- Encloses a two-stage vacuum pump standing in 0.3 L of oil, and sheds its heat. Datum: shaft axis, y up, z forward from the bracket's milled face.
- Inside: pump block x ±44, y −37 to 29, z to 94; baffle above it, x ±27, to y 51.
- Bracket: M4 threads at (±54, 83) and (±50, −48); a 2 mm O-ring cord seals the joint.
- Front: glass 30 x 4 in a rubber bezel 32.4 across and 7 long, centred at y 20.5, 27 mm clear; its clamping disc takes three screws on a 21 mm radius. Panel 83 x 85 x 0.5, centred at y 18.5. M10 x 1 drain plug at y −36.3.
- Top: M24 x 1.5 exhaust cap, O-ring 24 x 1.5, at y 86, z 55.
- At most 0.2 bar inside; oil up to 90 °C.
- Room: x ±70, floor at y −78; the pump's base reaches under the case to z 25, its top at y −56.
- 20,000 a year.

Oil, heat and a window shape this case. It is die cast in A380, since 20,000 a year pays for the dies, with walls mostly 2.5 to 3.5 mm thick.

- **Fins.** Six a side run along the die's pull, so they need no slides. They add about 12 x 2 x 84 x 6.6 = 13,000 mm² of cooling surface.
- **Flange.** It seats metal to metal round a groove 2.5 wide and 1.55 deep, which squeezes the cord by 0.45 mm. At 0.2 bar the screws share 14,300 mm² x 0.02 MPa = 286 N, or 72 N each.
- **Window.** The glass enters from inside against a 2 mm lip, so case pressure seats it.
- **Filler.** Under the cap's spot face the roof alone would be 1.7 mm thick. A pad inside makes it 7.5 mm, which leaves about four turns of thread below the O-ring's seat. A slide cores the hole.
- **Drain.** The hole sits low in a boss of its own; the floor falls toward the bracket, so a pool stays, about 2 mm deep at the front and 4 mm at the back.

The part in build123d (millimetres):

```python
"""Oil case."""

import math
from build123d import *

GLAND = 1.15
CAST_STOCK = 0.5
CASE_L, CASE_FLANGE, FRONT_WALL = 104, 6, 3.5
FLANGE_TOP, FLANGE_SIDE = 95, [(56.5, -55), (62, 40), (61, 89.5)]
CASE_SCREW, CASE_SCREWS = 4, [(-54, 83), (54, 83), (50, -48), (-50, -48)]
CASE_REAR = 90.5, [(38, 88), (48.5, 78), (49.5, 74), (59, 68), (59, 56), (54.5, 56), (52, -21.5), (55, -21.5), (55, -32), (37, -45)], -47.5
CASE_FRONT = 84, [(37, 81.5), (45.5, 75.5), (47.5, 73.5), (58, 64.5), (58, 57), (53.5, 57), (51, -22.5), (54, -22.5), (54, -31.5), (36, -44)], -46.5
ROOM_REAR = 88, [(36.5, 85.5), (47, 72), (52, 68), (49.5, -32), (36, -42.5)], -45
ROOM_FRONT = 81, [(35.5, 78.5), (44.5, 71), (50, 66.5), (47.5, -31), (35, -40.5)], -43
FACETS = [(35.5, 0), (48, 4), (64, 24)]  # of the front: x, and how far back
FIN_TOP, FIN_PITCH, FIN_ROOT, FIN_REACH = 45, 11.2, 3.7, [61, 61, 60.5, 60, 59.3, 58]
PANEL_Y = 18.5
PANEL_W = 83
PANEL_H = 85
PANEL_CORNER = 8
PANEL_SINK = 0.8
SIGHT_Y, SIGHT_BOSS, SIGHT_CLEAR, SIGHT_LIP = 20.5, 36, 27, 2
SIGHT_BORE, SIGHT_DEPTH = 33.4, 8.4  # the glass goes in from inside, so that pressure seats it on the lip
REFLECTOR_SCREWS = [(p.position.X, p.position.Y) for p in PolarLocations(21, 3, 90)]
DRAIN_Y, DRAIN_D, DRAIN_L, DRAIN_SPOT, DRAIN_SINK = -36.3, 10, 10, 15, 2
FILLER_Z, FILLER_Y, FILLER_D, FILLER_SPOT, FILLER_PAD = 55, 86, 24, 32, 78.5
FILLER_BOSS = FILLER_SPOT + 6  # keeps a full wall round the cap's sunken seat
GROOVE_W = 2.5
GROOVE_DEPTH = 1.55
GROOVE = 91.3, [(38.5, 88.6), (55.4, 69.5), (52.8, -33.8), (37.3, -45.7)], -48.3, 8
UP = (Align.CENTER, Align.CENTER, Align.MIN)
CUT = Mode.SUBTRACT


def mirrored(half):
    return [*half, *[(-x, y) for x, y in reversed(half)]]


def outline(points, radius=0, plane=Plane.XY):
    anticlockwise = sum(a[0] * b[1] - a[1] * b[0] for a, b in zip(points, [*points[1:], points[0]])) > 0
    with BuildSketch(plane) as shape:
        Polygon(*points[::1 if anticlockwise else -1], align=None)
        if radius:
            fillet(shape.vertices(), radius)
    return shape.sketch


def pad(x0, x1, y0, y1, z, height, radius=0, draft=0, mode=Mode.ADD):
    extrude(outline([(x0, y0), (x1, y0), (x1, y1), (x0, y1)], radius, Plane.XY.offset(z)), height, taper=draft, mode=mode)


def bosses(places, z, d, height, draft=1.5, mode=Mode.ADD):
    with Locations(*[Plane((x, y, z), z_dir=(0, 0, height)) for x, y in places]):
        Cone(d / 2, d / 2 - abs(height) * math.tan(math.radians(draft)), abs(height), align=UP, mode=mode)


def holes(places, d, depth, way=(0, 0, -1)):
    with Locations(*[Plane(Vector(p), z_dir=way) for p in places]):
        Cylinder(d / 2, depth, align=UP, mode=CUT)


def section(z, crown, side, keel, radius):
    with BuildSketch(Plane.XY.offset(z)) as shape:
        with BuildLine():
            Polyline(*side)
            mirror(about=Plane.YZ)
            for (x, y), middle in ((side[0], crown), (side[-1], keel)):
                ThreePointArc((x, y), (0, middle), (-x, y))
        make_face()
        fillet(shape.vertices(), radius)
    return shape.sketch


def flange(z):
    (x0, y0), _, (x1, y1) = FLANGE_SIDE
    with BuildSketch(Plane.XY.offset(z)) as shape:
        with BuildLine():
            ThreePointArc(*FLANGE_SIDE)
            ThreePointArc((x1, y1), (0, FLANGE_TOP), (-x1, y1))
            ThreePointArc(*mirrored(FLANGE_SIDE)[3:])
            Line((-x0, y0), (x0, y0))
        make_face()
        fillet(shape.vertices(), 5)
    return shape.sketch


def facets(front):
    plan = mirrored([*[(x, front - back) for x, back in FACETS], (FACETS[-1][0], -5)])
    extrude(outline(plan, 2, Plane.XZ), 100, both=True, mode=Mode.INTERSECT)


def octagon(z, grow):
    x, y, corner = PANEL_W / 2 + grow, PANEL_H / 2 + grow, PANEL_CORNER + 0.6 * grow
    half = [(x - corner, y), (x, y - corner), (x, corner - y), (x - corner, -y)]
    return outline(mirrored(half), 2, Plane((0, PANEL_Y, z)))


def case_casting():
    lugs = [(x, SIGHT_Y + y) for x, y in REFLECTOR_SCREWS]
    with BuildPart() as room:
        loft([section(-CAST_STOCK, *ROOM_REAR, 3), section(CASE_L, *ROOM_FRONT, 3)], ruled=True)
        facets(CASE_L - FRONT_WALL)
        with BuildSketch(Plane((0, FILLER_PAD, FILLER_Z), x_dir=(1, 0, 0), z_dir=(0, 1, 0.025))):
            Circle(FILLER_BOSS / 2)
            Polygon(*mirrored([(FILLER_BOSS / 2 - 0.3, 3), (FILLER_BOSS / 2 + 6, -50)]), align=None)
        extrude(amount=12, mode=CUT)  # thickens the roof for the filler's thread
        bosses([(0, SIGHT_Y)], CASE_L, SIGHT_BORE + 7, -SIGHT_DEPTH, 3, CUT)
        bosses(lugs, CASE_L, 8.5, -SIGHT_DEPTH, 3, CUT)
        bosses([(0, DRAIN_Y)], CASE_L, DRAIN_D + 9, -DRAIN_L, 3, CUT)
    with BuildPart() as case:
        loft([section(CASE_FLANGE, *CASE_REAR, 1), section(CASE_L + 1, *CASE_FRONT, 1)], ruled=True)
        for k, reach in enumerate(FIN_REACH):
            y = FIN_TOP - k * FIN_PITCH
            pad(-reach, reach, y - FIN_ROOT / 2, y + FIN_ROOT / 2, CASE_FLANGE, CASE_L - CASE_FLANGE - 2, 1.6, 0.6)
        facets(CASE_L)
        extrude(flange(-CAST_STOCK), CASE_FLANGE + CAST_STOCK, taper=2)
        extrude(octagon(CASE_L - 4, 3.5), 4, taper=20)  # frame round the face panel
        extrude(octagon(CASE_L, 0.5), -PANEL_SINK, taper=15, mode=CUT)
        bosses([(0, SIGHT_Y)], CASE_L - PANEL_SINK, SIGHT_BOSS, PANEL_SINK, 15)
        add(room.part, mode=CUT)
        bosses([(0, SIGHT_Y)], CASE_L - SIGHT_LIP, SIGHT_CLEAR, SIGHT_LIP, -3, CUT)  # cored holes
        bosses([(0, SIGHT_Y)], CASE_L - SIGHT_DEPTH, SIGHT_BORE, SIGHT_DEPTH - SIGHT_LIP, 3, CUT)
        bosses(lugs, CASE_L - SIGHT_DEPTH, 2.6, 5.9, 2.5, CUT)
        bosses([(0, DRAIN_Y)], CASE_L, DRAIN_D - 1.6, -DRAIN_L, 3, CUT)
        add(filler_core(), mode=CUT)
    return case.part


def filler_core():
    with BuildPart(Plane((0, FILLER_PAD - 1, FILLER_Z), z_dir=(0, 1, 0))) as core:
        Cone(FILLER_D / 2 - 1.8, FILLER_D / 2 + 0.6, 45, align=UP)
    return core.part


with BuildPart() as case:
    add(case_casting())
    split(bisect_by=Plane.XY)
    holes(CASE_SCREWS, CASE_SCREW + 0.5, CASE_FLANGE, (0, 0, 1))
    with BuildSketch():
        offset(section(0, *GROOVE), GROOVE_W / 2)
        offset(section(0, *GROOVE), -GROOVE_W / 2, mode=CUT)
    extrude(amount=GROOVE_DEPTH, mode=CUT)
    holes([(0, DRAIN_Y, CASE_L)], DRAIN_SPOT, DRAIN_SINK)
    holes([(0, DRAIN_Y, CASE_L)], DRAIN_D, DRAIN_L)  # M10 x 1 for a DIN 908 plug
    seat = [(0, FILLER_Y, FILLER_Z)]
    holes(seat, FILLER_SPOT, 5, (0, 1, 0))
    holes(seat, FILLER_D + 4, GLAND, (0, -1, 0))
    holes(seat, FILLER_D, 10, (0, -1, 0))

result = case.part
```
